Background: a cordless pool robot has a charging socket on its top. While the robot works, something must keep water and grit off the contacts.

Requirements, measured upward from the top of the socket's panel nut:

- The socket's barrel is 12 mm in diameter and 7 mm high. Its M12 × 1 thread runs up to 1.5 mm; above that it is smooth.
- The nut is a 14 mm hexagon, and the cap may rest on it.
- Stay within 24 mm diameter and 20 mm height, clear of the switch knob and a lid.
- Seal at 2.5 m of water, 24.5 kPa.
- Come off with wet fingers, and go on without tools or aligning.
- Chlorinated or salt water, full sun, hundreds of openings.
- 15,000 a year.

A cap that grips by its own stretch needs no thread and no alignment, so I press it in silicone, which stands sun and chlorine.

The bore is 11.6 mm on a 12 mm barrel, a stretch of 3%, enough to hold. Sealing is left to a rounded bead of about 10.9 mm, which stretches 10%. It sits 4 mm above the nut, where the barrel is smooth; lower down it would lie on the thread. The mouth opens to 12.4 mm to find the barrel. Water pressure helps: 0.0245 MPa × 113 mm² = 2.8 N pushes the cap on.

The body is 17 mm across, which covers the nut's corners and leaves a 2.7 mm wall. A flat tab, 3.6 mm thick, rises to 17 mm for wet fingers, with a 3.4 mm eye for a cord. The mould parts through the axis, so the tab and eye need no slides; a core makes the bore, and the rubber stretches off it over the bead.

The part in CadQuery (millimetres):

```python
"""Charging plug."""

import cadquery as cq

PLUG_D = 17
PLUG_H = 18
PLUG_BORE = 11.6


def plug_bore():
    """Grips the M12 socket's barrel, and seals on it with a bead."""
    r = PLUG_BORE / 2
    return (
        cq.Workplane("XZ")
        .polyline([(0, 0), (r + 0.4, 0), (r, 0.8), (r, 3), (r - 0.4, 4), (r, 5), (r, 7), (0, 7)])
        .close()
        .revolve(360, (0, 0), (0, 1))
        .edges(cq.selectors.NearestToPointSelector((0, 0, 4)))
        .fillet(0.8)
    )


r = PLUG_D / 2
plug = (
    cq.Workplane("XZ")
    .polyline([(0, 0), (r, 0), (r, 3), (r - 1, 9.5), (0, 10)])
    .close()
    .revolve(360, (0, 0), (0, 1))
    .edges(cq.selectors.NearestToPointSelector((0, 0, 3)))
    .fillet(1)
    .edges(cq.selectors.NearestToPointSelector((0, 0, 9.5)))
    .fillet(2.5)
)

# the pull eye
eye = (
    cq.Workplane("XZ")
    .polyline([(6.5, 7), (5, PLUG_H - 1), (-5, PLUG_H - 1), (-6.5, 7)])
    .close()
    .extrude(1.8, both=True)
    .edges("|Y and >Z")
    .fillet(4.2)
)
eye_hole = cq.Workplane("XZ").center(0, 13).circle(3.4 / 2).extrude(3, both=True)

result = plug.union(eye).cut(eye_hole).cut(plug_bore())
```
